A robot gripper has two cranks, geared to each other, that swing its fingers. A servo turns one; this part is the other. Datum: its own axis, x along the tool, y away from the other crank, z = 0 the underside of the gears.

- The other crank's axis is at y = -30. Its teeth: module 1.5, 20 to the full circle, 20° pressure angle, 3.3 mm thick. When both cranks point along x, one of its teeth points straight at this part's axis, so a gap must face it here.
- Axle: a bush 4.46 mm across, its collar's top at z = -2, clamped under a screw head at z = 3.35.
- Finger pivot: a like bush, 32 mm from the axis, collar top at z = -0.05, head at z = 3.35.
- Travel: the line to the finger pivot goes from -2° to 64° from x, toward +y.
- A guide link swings parallel to this part, about a pivot at x = 21, y = -9.5. It is 5 mm wide, with eyes 8 mm across, in the same layer.
- Worst load: the finger jams, and the servo's whole 1.27 N m comes through the teeth.
- Play at the teeth must be small. Yearly need: one.

At a pitch radius of 15 mm, 1.27 N m is 85 N on one tooth. With a 3.3 mm face and module 1.5 that is about 53 MPa at the root, near the strength of a printed plastic but a fifth of the yield of 6061-T6. So the crank is milled from aluminium.

It needs only part of a gear. Seven teeth, 18° apart, cover the 66° of travel with some to spare, and the rest is a plain 26 mm disc. The teeth are thinned for 0.25 mm of backlash in the pair.

The arm widens on one side only. At the shut end the guide link's line comes within 8.8 mm, so the inner edge stays 4.25 mm from the centre line and clears the link's eye by 0.5 mm. The outer edge runs out to 9 mm at the axis, where the bending is greatest.

Both holes are reamed to 4.5 mm, a running fit on the bushes. A 10 mm hub reaches down to z = -1.95 and rides on the axle's collar with 0.1 mm of end play in all.

CAD program (OpenSCAD, mm):

```openscad
// Idle crank.

$fn = 96;

PALM_FRONT = -2.5;
MODULE = 1.5;
TEETH = 20;
BACKLASH = 0.25;
SECTOR_TEETH = 7;
GEAR_DISC = 26;
GEAR_Z = 0;
GEAR_T = 3.3;
IDLER_HUB = 10;
CRANK_L = 32;
CRANK_ROOT = 9;  // from the gear's axis to the arm's outer edge
EYE_D = 8.5;
SPACER_L = 10;
BUSH_D = 4.5;
BUSH_END_PLAY = 0.1;
BUSH_COLLAR_T = 0.5;
FINGER_Z = GEAR_Z - BUSH_END_PLAY / 2 - BUSH_COLLAR_T;
HUB_END = PALM_FRONT + GEAR_Z - FINGER_Z;

function polar(radius, degrees) = radius * [cos(degrees), sin(degrees)];

// Points of the arc from a through b to c, without c.
function arc(a, b, c, n = 12) =
    let (
        u = b - a,
        v = c - a,
        d = 2 * cross(u, v),
        o = a + [v.y * (u * u) - u.y * (v * v), u.x * (v * v) - v.x * (u * u)] / d,
        start = atan2(a.y - o.y, a.x - o.x),
        end = atan2(c.y - o.y, c.x - o.x),
        ccw = ((end - start) % 360 + 360) % 360,
        sweep = d > 0 ? ccw : ccw - 360
    )
    [for (i = [0 : n - 1]) i == 0 ? a : o + polar(norm(a - o), start + sweep * i / n)];

// Involute teeth of 20 degrees, counter-clockwise from the tooth at the angle first.
module gear_sector(first) {
    pitch = MODULE * TEETH / 2;
    step = 360 / TEETH;
    base = pitch * cos(20);
    root = pitch - 1.25 * MODULE;
    tip = pitch + MODULE;

    function involute(r) = let (a = acos(min(1, base / r))) tan(a) * 180 / PI - a;
    function half(r) = step / 4 - BACKLASH / 4 / pitch * 180 / PI + involute(pitch) - involute(r);
    function flank(k, side, r) = polar(r, first + k * step + side * half(r));

    polygon([
        [0, 0],
        polar(GEAR_DISC / 2, first - step),
        for (k = [0 : SECTOR_TEETH - 1]) each concat(
            arc(flank(k, -1, base), flank(k, -1, pitch), flank(k, -1, tip)),
            [flank(k, -1, tip)],
            arc(flank(k, 1, tip), flank(k, 1, pitch), flank(k, 1, base)),
            k < SECTOR_TEETH - 1  // round roots
                ? arc(flank(k, 1, base), polar(root, first + (k + 0.5) * step), flank(k + 1, -1, base))
                : [flank(k, 1, base)]
        ),
        polar(GEAR_DISC / 2, first + SECTOR_TEETH * step)
    ]);
}

module crank_profile() {
    circle(d = GEAR_DISC);
    gear_sector(-90 - (SECTOR_TEETH - 1.5) * 360 / TEETH);
    polygon([[0, -EYE_D / 2], [CRANK_L, -EYE_D / 2], [CRANK_L, EYE_D / 2], [0, CRANK_ROOT]]);
    translate([CRANK_L, 0]) circle(d = EYE_D);
}

difference() {
    union() {
        translate([0, 0, GEAR_Z]) linear_extrude(GEAR_T) crank_profile();
        translate([0, 0, HUB_END]) cylinder(d = IDLER_HUB, h = GEAR_Z - HUB_END + GEAR_T / 2);
    }
    for (x = [0, CRANK_L])
        translate([x, 0, -SPACER_L]) cylinder(d = BUSH_D, h = 2 * SPACER_L);
}
```
